This is the table on which a coating machine's gantry and conveyor stand. Positions are from the centre of its top, x along the line, y to the rear, in mm.

- Supports below: eight M10 threads at x ±270, y ±260 and ±540, in welded pads of 60 x 40. Each pad has a shim, peeled until the table lies on all eight before its screws go in
- Gantry feet, 62 x 140: centred at x ±355, y -485 and 430. Each has four M8 screws at ±20, ±58 from its centre, and an 8 mm pin at 0, +58
- Conveyor stands: M8 at x ±279 and ±373; at y -398.5 screwed from below, at y 245 from above
- Motor bracket: M5 at x 259.5 and 337.5, y 347. Belt guard: M5 at x ±240, y 290
- Cable grommet 310 x 36 at (150, 492); hoses rise at (±296, -475)
- Load: 1070 N along y, 373 above the table, on the left feet
- Room: 776 wide between the frame posts, 1140 deep to their outer faces
- Coating and solvent drip on it. A spill pan, 531 x 530, lies on it at (0, -155) and slides out to the front
- 300 a year

The gantry is only as true as the faces under its feet, so I want one flat plate that carries everything. It is S235, 772 x 1136 x 15 mm, which leaves about 2 mm at each side to slide it in.

The 15 mm give an M8 thread nearly two diameters, and let the M10 heads sink about 6 mm. The jolt tips the left riser with 1070 x 0.373/0.915 = 436 N at each foot, which four M8 screws hold easily.

Levelled plate is laser-cut, drilled and then faced on both sides. Holes for the feet and rear stands are tapped from above. Those for the front stands are 9 mm clearance holes. Four reamed holes take the gantry's pins.

Paint would lie unevenly under the feet and suffer from solvent, so the plate is chrome plated. Long slots with round ends let the cables and hoses through.

The part in CadQuery (millimetres):

```python
"""Deck. Faced on both sides; z = 0 is its top."""

import cadquery as cq

SIDES = (-1, 1)


def pair(u, v=0):
    return [(-u, v), (u, v)]


def four(u, v):
    return [(a * u, b * v) for a in SIDES for b in SIDES]


CLEAR = {3: 3.4, 4: 4.5, 5: 5.5, 6: 6.6, 8: 9, 10: 11}
SUNK_HEAD = 2.24  # ISO 10642: head across, per mm of thread
LEAD_IN = 0.5
DOWEL_PRESS = 0.02  # holes are reamed under size for a dowel
TUBE = 60
FRAME_Y = 570
DECK_T = 15
DECK = (772, 1136)
CROSS_Y = (TUBE / 2 - FRAME_Y, -260, 260, FRAME_Y - TUBE / 2)
DECK_SCREWS = [(x, y) for x in (-270, 270) for y in CROSS_Y]
REAR_SLOT, REAR_SLOT_AT, FRONT_SLOT, FRONT_SLOT_AT = (310, 36), (150, 492), (28, 70), (296, -475)  # cable ways; the front ones lie beside the spill pan's way out
RISER_X = 355
LEG_TUBE = (50, 80)
RISER_Y = (-525, 470)
LEG_Y = (RISER_Y[0] + LEG_TUBE[1] / 2, RISER_Y[1] - LEG_TUBE[1] / 2)
SOLE_BOLTS = four(20, 58)
SOLE_DOWEL = 58
BOARD_Y = -360
RAIL_WEB = (16.5, 28.5)
STAND_X = 326
STAND_T = 20
SHAFT_OFFSET = 27.5
STAND_BOLT_X = 47
FRONT_STAND_Y, REAR_STAND_Y = BOARD_Y - RAIL_WEB[1], 235  # their inner faces
PULLEY_Y = REAR_STAND_Y + STAND_T + 3
GUARD_Y = PULLEY_Y + 17
GUARD_SCREWS = pair(240, GUARD_Y + 15)
STEPPER_Y = GUARD_Y + 50
STEPPER_FEET = pair(39, 22)


def shift(points, dx, dy=0):
    return [(x + dx, y + dy) for x, y in points]


SOLES = [(side * RISER_X, y) for side in SIDES for y in LEG_Y]
FRONT_STAND_BOLTS, REAR_STAND_BOLTS = (
    [p for side in SIDES for p in shift(pair(STAND_BOLT_X, y), side * STAND_X)]
    for y in (FRONT_STAND_Y - STAND_T / 2, REAR_STAND_Y + STAND_T / 2)
)
WIDTH_SCREW_X = STAND_X - SHAFT_OFFSET
STEPPER_BOLTS = shift(STEPPER_FEET, WIDTH_SCREW_X, STEPPER_Y)

deck = (
    cq.Workplane("XY")
    .rect(*DECK)
    .extrude(-DECK_T)
    .edges("|Z")
    .fillet(10)
    .faces(">Z")
    .workplane(origin=(0, 0, 0))
    .pushPoints([REAR_SLOT_AT])
    .slot2D(*REAR_SLOT)
    .cutThruAll()
    .pushPoints(pair(*FRONT_SLOT_AT))
    .slot2D(FRONT_SLOT[1], FRONT_SLOT[0], 90)
    .cutThruAll()
    .pushPoints(DECK_SCREWS)
    .cskHole(CLEAR[10], SUNK_HEAD * 10, 90)
    .pushPoints([p for sole in SOLES for p in shift(SOLE_BOLTS, *sole)] + REAR_STAND_BOLTS)
    .hole(8)
    .pushPoints(shift(SOLES, 0, SOLE_DOWEL))
    .cskHole(8 - DOWEL_PRESS, 8 - DOWEL_PRESS + 2 * LEAD_IN, 90)
    .pushPoints(FRONT_STAND_BOLTS)
    .hole(CLEAR[8])
    .pushPoints(STEPPER_BOLTS + GUARD_SCREWS)
    .hole(5)
)

result = deck
```
